An instrument pod hangs beside the rover on upright plates. The two lower ones, the arms, carry its weight well but are weak fore and aft. Stiffen them in that direction.

Datum is the bottom corner of the body's side wall. The arms are 12.7 thick aluminium, with their middles 210 apart. The lower edge of each runs from the datum to a point 170 out and 185 down, and then level to 471 out, where the pod is bolted on. The corner where it turns level is rounded by 4. These edges can be tapped M6 wherever you like.

A knock on the pod gives 600 N fore and aft at the outer end. The suspension swings just above the arms, so stay below them. The level part is 293 above the floor, and 250 must stay free. Hands take hold of the rover here. Two a year.

Each arm alone is a 12.7 mm strip loaded across its thin side. A sheet screwed under both makes them the flanges of one flat beam, 210 deep. The 600 N then only shears the sheet: 600 / (210 × 3.04) = 0.9 MPa.

The sheet follows the arms' edges with one bend of 47°. Its sloping flat is 233 long and starts 12 from the body; the level one is 296 and ends 5 before the arms' tips. It is 226.7 wide, 2 past each arm's outer face.

Three M6 screws a flat go into each arm, twelve in all, near both ends and in the middle, so shear passes in along the whole length. Sheet and button heads take 6.3 of height and leave 287 to the floor.

5052-H32 bends without cracking and needs no paint. It is cut by laser, its edges are broken by 0.3 with a hand deburring tool, and then it is bent.

Square corners would dig into the hands that take hold here, so all four are rounded by 5. The drawing must call for the 0.3 on all edges; the model leaves it out, as it is work for the hand tool.

The model, in build123d:

```python
"""Lower brace, the right way up. x runs across the rover from its middle, and is negative towards the pod; y is 0 midway between the arms;
z is 0 at the suspension's pivot. The brief's datum lies at x = -300, z = -67.
In the comments, the rocker is the suspension's swinging beam, and the ties are the pod's two upper plates."""

import math
from collections import namedtuple
from build123d import *

SHEET = 3.04
HALF_INCH = 12.7
PITCH = {3: 0.5, 4: 0.7, 5: 0.8, 6: 1, 6.35: 1.27, 8: 1.25, 10: 1.5, 12: 1.75}
TAP_DRILL = {3: 2.5, 4: 3.3, 5: 4.2, 6: 5, 6.35: 5.1, 8: 6.8, 10: 8.5, 12: 10.2}
CLEAR = {3: 3.4, 4: 4.5, 5: 5.5, 6: 6.6, 8: 9, 10: 11, 12: 13}
REAM_RUN = 2  # the drill goes so much deeper than the reamer
BODY_HALF = 300
BODY_LOW = -67
BODY_HIGH = 155
TILT_Y = -1166
BAR = 25.4
POD_IN = 420  # the rocker passes 33 from it, which is 25 for a finger after welding and sag
RAIL_Y = POD_IN - BAR / 2
ARM_X = 105
ARM_Z, TIE_Z = (-252, -190), (192, 222)  # the rocker stops 27 short of them
ARM_KNEE, TIE_KNEE, TIE_END = -470, -480, -718
BRACE_W = 2 * ARM_X + HALF_INCH  # a sheet over the ties and one under the arms take the fore-and-aft load in shear
BRACE_GAP = 12  # to the body
BRACE_CORNER = 5  # radius of the corners, where hands take hold
BRACE_SCREWS = (0.12, 0.5, 0.88)  # along each flat
Holes = namedtuple("Holes", "points along d depth tap blind sink flat ream", defaults=[False])


def drilled(points, along, d, depth, sink=0):
    return Holes(points, along, d, depth, False, False, sink, False)


def drill_size(holes):
    return TAP_DRILL[holes.d] if holes.tap else round(holes.d) - (0.5 if holes.d > 13 else 0.2) if holes.ream else holes.d


def drill_depth(holes):
    """Depth of the drill's full diameter under a blind thread or reamed seat."""
    return holes.depth + (REAM_RUN if holes.ream else 2 * PITCH[holes.d])


def cut(*sets):
    """Drills, countersinks, reams and taps sets of holes in the part being built."""
    for holes in sets:
        r = holes.d / 2
        section = [(0, 0), (holes.sink / 2, 0), (r, holes.sink / 2 - r)] if holes.sink else [(0, 0), (r, 0)]
        section += [(r, holes.depth)]
        if holes.blind:
            core, deep = drill_size(holes) / 2, drill_depth(holes)
            section += [(core, holes.depth), (core, deep), (0, deep if holes.flat else deep + core / math.tan(math.radians(59)))]
        else:
            section += [(0, holes.depth)]
        tool = Solid.revolve(Face(Wire.make_polygon([(u, 0, v) for u, v in section])), 360, Axis.Z)
        with Locations(*[Plane(p, z_dir=holes.along) for p in holes.points]):
            add(tool, mode=Mode.SUBTRACT)


def outline(points, radius=0, plane=Plane.XY):
    """A face through corner points; radius rounds all corners, or is a list with one radius a corner."""
    face = Face(Wire.make_polygon([(x, y, 0) for x, y in points]))
    for (x, y), r in zip(points, radius if isinstance(radius, list) else [radius] * len(points)):
        if r:
            face = face.fillet_2d(r, [face.vertices().sort_by_distance((x, y, 0))[0]])
    return plane * (face if face.normal_at().Z > 0 else -face)


def fold(path, t, width, radius=0):
    """A bent strip, centred on y. path is one side of it in x and z, with the sheet on its left; the inside radius of each bend is t, unless it is given."""
    radius = radius or t
    ways = [math.atan2(b[1] - a[1], b[0] - a[0]) for a, b in zip(path, path[1:])]
    turns = [0] + [(b - a + math.pi) % math.tau - math.pi for a, b in zip(ways, ways[1:])] + [0]
    halves = [w + turn / 2 for w, turn in zip([ways[0]] + ways, turns)]
    top = [(x - t * math.sin(h) / math.cos(turn / 2), z + t * math.cos(h) / math.cos(turn / 2)) for (x, z), h, turn in zip(path, halves, turns)]
    radii = [[0 if not turn else radius + t if turn * side > 0 else radius for turn in turns] for side in (1, -1)]
    extrude(outline(path + top[::-1], radii[0] + radii[1][::-1], Plane.XZ), amount=width / 2, both=True)


POD_EDGE_Y = TILT_Y + RAIL_Y
POD_TIP = POD_EDGE_Y - BAR / 2


def root_of_brace(root, knee):
    return (root[0] - BRACE_GAP, root[1] + (knee[1] - root[1]) * BRACE_GAP / (root[0] - knee[0]))


ARM_EDGE, TIE_EDGE = [(-BODY_HALF, BODY_LOW), (ARM_KNEE, ARM_Z[0])], [(-BODY_HALF, BODY_HIGH), (TIE_KNEE, TIE_Z[1])]
BRACE_PATH = {"Lower": [root_of_brace(*ARM_EDGE), ARM_EDGE[1], (POD_TIP + 5, ARM_Z[0])], "Upper": [(TIE_END + 4, TIE_Z[1]), TIE_EDGE[1], root_of_brace(*TIE_EDGE)]}


def brace_rows(which):
    """For each flat of a brace, its screws' places in y and z, and the way from the support into the sheet."""
    path = BRACE_PATH[which]
    return [([(a[0] + f * (b[0] - a[0]), a[1] + f * (b[1] - a[1])) for f in BRACE_SCREWS], ((a[1] - b[1]) / math.dist(a, b), (b[0] - a[0]) / math.dist(a, b)))
            for a, b in zip(path, path[1:])]


def brace_holes(which):
    return [drilled([(y, x, z) for y, z in row for x in (-ARM_X, ARM_X)], (u, 0, v), CLEAR[6], SHEET) for row, (u, v) in brace_rows(which)]


with BuildPart() as brace:
    fold(BRACE_PATH["Lower"], SHEET, BRACE_W + 4)
    fillet([e for e in brace.edges() if abs(e.length - SHEET) < 0.01], BRACE_CORNER)  # only the corners' edges are as long as the sheet is thick
    # not modelled: all edges are broken by 0.3 with a hand tool before the sheet is bent
    cut(*brace_holes("Lower"))

result = brace.part
```
